This part closes the top of a 10 kV porcelain bushing, outdoors, and lets trapped air out when the bushing is filled with oil. Heights are from the porcelain's top face.

- The porcelain's head is 43 mm across, with a throat of 14 mm.
- A rubber gasket, 25 × 44 mm and 2 mm thick, lies on the head and is squeezed to 1.6 mm.
- A brass stem, 12 mm thick, rises through the throat. It is smooth up to 19 mm and threaded M12 above. Oil must not creep up along it.
- A nut, 19 mm across flats, presses the part down with 12 N m, about 12 / (0.2 × 0.012) = 5 kN.
- Air leaves by an M4 screw with a sealing ring 8 mm across, reached from the side.
- Bushings stand 200 mm apart, and live metal must keep 120 mm between them: at most 80 mm across.
- Make 4,500 a year.

The cap is a bell with a boss on one side, which would waste much bar if it were cut from solid. At 4,500 a year it is hot-forged in CW617N, a forging brass, with draft on the boss. The bores and seats are then machined.

The nut needs thread, which starts at 19 mm, so the cap is 22 mm high. Its top is 22 mm across and carries the nut right out to its corners. The skirt is 50 mm across and leaves 150 mm to the next cap. Its lip hangs 3 mm down round the head and keeps rain off the gasket.

Inside, a groove 16 mm across and 3 mm wide takes an O-ring of 12 × 2.5 mm. It lies at 12 mm, against the smooth part of the stem.

Air gathers in a 14 mm room under the O-ring. The 3.3 mm bleed hole ends only 0.35 mm below the room's roof, so hardly any air stays. The boss reaches no further out than the skirt.

CAD program (OpenSCAD, mm):

```openscad
// HV cap. Air rises through the porcelain's throat into the room round the stem, and is let out at the bleed screw.

$fn = 180;
eps = 0.01;

PITCH = 0.7;  // M4
SQUEEZED = 0.8;  // a flat seal's seat, as a share of its free thickness
HV_HEAD_D = 43;
HV_THROAT_D = 14;
HV_CAP_D = 50;
HV_CAP_H = 22;
HV_CAP_LIP = 3;
CAP_BOSS_R = 23;
CAP_BOSS_W = 12;
CAP_BOSS_H = 18;
CAP_BOSS_LEAN = 0.9;
HV_CAP_OUTSIDE = [[HV_CAP_D / 2, -HV_CAP_LIP], [HV_CAP_D / 2 - 1.5, 8, 9], [12, 14, 7], [11, HV_CAP_H]];
HV_CAP_SEAT_D = HV_HEAD_D + 1.5;
CAP_GASKET_T = 2;
CAP_ROOM_H = 9;
HV_CAP_INSIDE = [
    [HV_CAP_SEAT_D / 2, -HV_CAP_LIP - eps],
    for (d = [HV_CAP_SEAT_D, HV_THROAT_D]) [d / 2, SQUEEZED * CAP_GASKET_T],
    [HV_THROAT_D / 2, CAP_ROOM_H]
];
// for O-ring 12 x 2.5
STEM_O_RING_Z = 12;
STEM_GROOVE_D = 16;
STEM_GROOVE_W = 3;
VENT_Z = 7;
VENT_FACE_Y = 22;
VENT_FACE_D = 8.5;
VENT_TAP_L = 8;
STEM_HOLE = 12.2;

function unit(v) = v / norm(v);

// The points of an arc of radius r that rounds corner p between its neighbours a and b.
function arc(a, p, b, r) =
    let (
        u = unit(a - p),
        v = unit(b - p),
        half = acos(u * v) / 2,
        centre = p + unit(u + v) * r / sin(half),
        start = p + u * r / tan(half) - centre,
        from = atan2(start.y, start.x),
        sweep = (180 - 2 * half) * sign(cross(-u, v)),
        n = ceil($fn * abs(sweep) / 360)
    )
    [for (i = [0:n]) centre + r * [cos(from + sweep * i / n), sin(from + sweep * i / n)]];

// A closed outline through corners [u, v], or [u, v, radius] where it is rounded.
module profile(corners) {
    n = len(corners);
    xy = [for (c = corners) [c[0], c[1]]];
    polygon([
        for (i = [0:n - 1])
            each len(corners[i]) == 3
                ? arc(xy[(i + n - 1) % n], xy[i], xy[(i + 1) % n], corners[i][2])
                : [xy[i]]
    ]);
}

// A round-topped rib toward +y.
module cap_boss() {
    w = CAP_BOSS_W / 2;
    r = CAP_BOSS_R;
    intersection() {
        translate([0, HV_CAP_D / 2, 0])
            rotate([90, 0, 0])
                linear_extrude(HV_CAP_D / 2)
                    profile([
                        [w + CAP_BOSS_LEAN, 0], [w, CAP_BOSS_H, w],
                        [-w, CAP_BOSS_H, w], [-w - CAP_BOSS_LEAN, 0]
                    ]);
        rotate_extrude()
            profile([[0, 0], [r + CAP_BOSS_LEAN, 0], [r, CAP_BOSS_H + 0.1, 2], [0, CAP_BOSS_H + 0.1]]);
    }
}

difference() {
    union() {
        rotate_extrude()
            profile([[0, -HV_CAP_LIP], each HV_CAP_OUTSIDE, [0, HV_CAP_H]]);
        cap_boss();
    }
    rotate_extrude()
        profile([[0, -HV_CAP_LIP - eps], each HV_CAP_INSIDE, [0, CAP_ROOM_H]]);
    cylinder(d = STEM_HOLE, h = HV_CAP_H + eps);
    translate([0, 0, STEM_O_RING_Z])
        cylinder(d = STEM_GROOVE_D, h = STEM_GROOVE_W, center = true);
    // spot-faced and tapped M4
    translate([0, VENT_FACE_Y, VENT_Z])
        rotate([-90, 0, 0]) {
            cylinder(d = VENT_FACE_D, h = VENT_FACE_D);
            translate([0, 0, -VENT_FACE_Y])
                cylinder(d = 4 - PITCH, h = VENT_FACE_Y + eps);
            translate([0, 0, -VENT_TAP_L])
                cylinder(d = 4, h = VENT_TAP_L + 2 * eps);
        }
}
```
